Where a fibre trunk enters its gland, a seal closes the gap round the sheath. It also stops liquid epoxy, poured in from the other side, from running out along the trunk.

- Trunk sheath: 6.0 mm across, smooth.
- Pocket: 10.2 mm across and 6.5 mm deep, formed by six flexible fingers. Its inner end is a flat step with a 9 mm opening.
- When the gland is tightened, the fingers lean inward from their roots. At their tips, 6.5 mm from the step, the pocket is then 8.84 mm across; at the step it stays 10.2.
- The seal must slide over the trunk and into the open pocket by hand, and be squeezed by 10 to 30% at its tightest place.
- Indoors, -10 to +60 °C, closed once and left.
- 40,000 a year.

A plain rubber ring is enough, since the fingers supply the squeeze. It is 10 mm outside with a 6.2 mm bore, which leaves 0.1 mm all round in the pocket and on the trunk, so it goes in by hand.

Its wall is 1.9 mm. With the fingers closed, the pocket is 9.05 mm across at the ring's outer end, and the gap there is (9.05 − 6) / 2 = 1.52 mm, so the rubber is squeezed by a fifth there. At the step the gap is 2.1 mm and there is no squeeze; the outer part does the sealing. Whether epoxy seeps out between the fingers at the step is to be tested. The ring is 5.5 mm long and stays 1 mm inside the fingertips.

It is pressed from NBR and parted at an end face, which keeps flash off the two round faces that seal.

The part in CadQuery (millimetres):

```python
"""Seal. Its inner end lies on the pocket's step, at z = 29, and z runs on toward the fingertips."""

import cadquery as cq

FINGER_Z = 29
SEAL_D = 10
SEAL_BORE = 6.2
SEAL_L = 5.5

result = (
    cq.Workplane("XY", origin=(0, 0, FINGER_Z))
    .circle(SEAL_D / 2)
    .circle(SEAL_BORE / 2)
    .extrude(SEAL_L)
)
```
